This lid closes a toy drone's 8 g camera and hangs it under the craft. Datum: centre of the case's rim, y forward, z up. The case is 25 x 50 mm with 2.6 mm corners and 1.05 mm walls. Its circuit board's top is at z −5.7, and 1.7 mm screws come up through it at y −19 and 12, ending at z −1.5. Two 0.6 mm wires leave by a notch in the left wall at y −11.5, 2.2 wide and 3 deep.

The belly is at z 1.3. Rails under it have lips with tops at z −0.1, from x ±12.7 out to walls at ±14.1; they are closed at y −2.5 and open in front. The belly has a catch hole, 8 wide and 2.4 long, at y 3.5. The camera slides in rearward and must come off by hand, with less than 15 N. We need 100,000 a year.

The camera must click in and pull off without tools, so the lid carries its own spring. It is ABS, moulded, 1.2 mm thick. Ears 22 mm long stand out 1.45 mm on each side and run on the rails, with 0.1 mm under the ears and 0.1 mm between plate and belly.

A tongue, 7 mm wide and 13 mm long, is cut free in the plate and carries a 0.8 mm pip. The pip has to dip 0.7 mm at 11.5 mm from the root. That strains the ABS by 3 x 1.2 x 0.7/(2 x 11.5²), about 1%, and takes about 3 N. A ramp of 39 degrees leads it in, and one of 40 degrees lets it go. A steeper one would hold too hard: ABS on ABS has a friction of 0.5 or more, and at 0.5 a ramp of 55 degrees would pull off at 3 x (0.5 + 1.43)/(1 − 0.5 x 1.43), about 20 N, which is 5 N over the limit. At 40 degrees, even a friction of 0.6 takes only 3 x (0.6 + 0.84)/(1 − 0.6 x 0.84), about 9 N, and some 2 N more for the ears on their rails. Between the ramps the pip keeps a flat top 0.25 mm wide, as a sharp crest would soon wear down.

Two 3.6 mm bosses press the circuit board down and take the screws. Four tabs centre the lid sideways in the case. A lug fills the notch down to z −2.55, which is 0.45 mm above its floor, and so squeezes the wires by 0.15 mm. With a gap of 0.6 mm, just the wires' thickness, it would keep them in the notch but not grip them, and a tug would reach their solder.

CAD program (build123d, mm):

```python
"""Camera lid. Its ears slide into the rails, and the pip on its tongue clicks into the belly; a ramp of 40 degrees lets it go again."""

import math
from build123d import *

BASE = (Align.CENTER, Align.CENTER, Align.MIN)
RIB_DRAFT = 0.6
PILOT_D = 1.36
BOSS_D = 3.6
WIRE_D = 0.6
BAY_BOTTOM = 17
CAMERA_W, CAMERA_L, CAMERA_WALL, CAMERA_BOTTOM, CAMERA_TAIL = 25, 50, 1.05, 6, -36.5
CAMERA_Y = CAMERA_TAIL + CAMERA_L / 2
LID_T = 1.2
LID_Z = BAY_BOTTOM - 0.1 - LID_T
CAMERA_H = LID_Z - CAMERA_BOTTOM
CAMERA_SCREWS = (-19, 12)
MODULE_Z = 3.2
MODULE_T = 0.8
RAIL_W = 28.2
RAIL_Y = -3
RAIL_L = 22
CLICK_Y, CLICK_L, CLICK_W, CLICK_H = 3.5, 13, 7, 0.8
LEAD_NOTCH_Y = -11.5
LEAD_NOTCH_W = 2.2
LEAD_NOTCH_H = 3


def tan(degrees):
    return math.tan(math.radians(degrees))


def rod(d, z0, z1, mode=Mode.ADD):
    """A plain round between two heights."""
    with Locations((0, 0, min(z0, z1))):
        Cylinder(d / 2, abs(z1 - z0), align=BASE, mode=mode)


def pillar(d, root, tip, mode=Mode.ADD, draft=RIB_DRAFT):
    """A boss or core pin: d at its tip, with draft toward its root."""
    radii = (d / 2 + abs(tip - root) * tan(draft), d / 2)
    with Locations((0, 0, min(root, tip))):
        Cone(*(radii if root < tip else radii[::-1]), abs(tip - root), align=BASE, mode=mode)


def block(w, l, z0, z1, mode=Mode.ADD):
    """A plain box between two heights."""
    with Locations((0, 0, min(z0, z1))):
        Box(w, l, abs(z1 - z0), align=BASE, mode=mode)


with BuildPart() as lid:
    with BuildSketch():
        RectangleRounded(CAMERA_W, CAMERA_L, 2.6)
        with Locations((0, RAIL_Y - CAMERA_Y + 0.1)):
            Rectangle(RAIL_W - 0.3, RAIL_L)
        with Locations((0, CLICK_Y - CLICK_L / 2 + 2)):
            Rectangle(CLICK_W + 2, CLICK_L + 1, mode=Mode.SUBTRACT)
        with Locations((0, CLICK_Y - CLICK_L / 2 + 1.5)):
            Rectangle(CLICK_W, CLICK_L)
    extrude(amount=LID_T)
    with BuildSketch(Plane.YZ):
        with Locations((CLICK_Y, LID_T)):
            Polygon((-1.1, 0), (1.1, 0), (0.15, CLICK_H), (-0.1, CLICK_H), align=None)
    extrude(amount=CLICK_W / 2, both=True)
    with Locations(*[(0, y) for y in CAMERA_SCREWS]):
        pillar(BOSS_D, 0, MODULE_Z + MODULE_T - CAMERA_H)
        rod(PILOT_D, MODULE_Z + MODULE_T - CAMERA_H, 0, Mode.SUBTRACT)
    with GridLocations(CAMERA_W - 2 * CAMERA_WALL - LID_T - 0.3, CAMERA_L - 16, 2, 2):
        block(LID_T, 5, -1.4, 0)
    # A lug grips the lead in the notch of the case: it squeezes the wires by 0.15
    with Locations((0.7 - CAMERA_W / 2, LEAD_NOTCH_Y)):
        block(1.2, LEAD_NOTCH_W - 0.3, WIRE_D - 0.15 - LEAD_NOTCH_H, 0)

result = lid.part
```
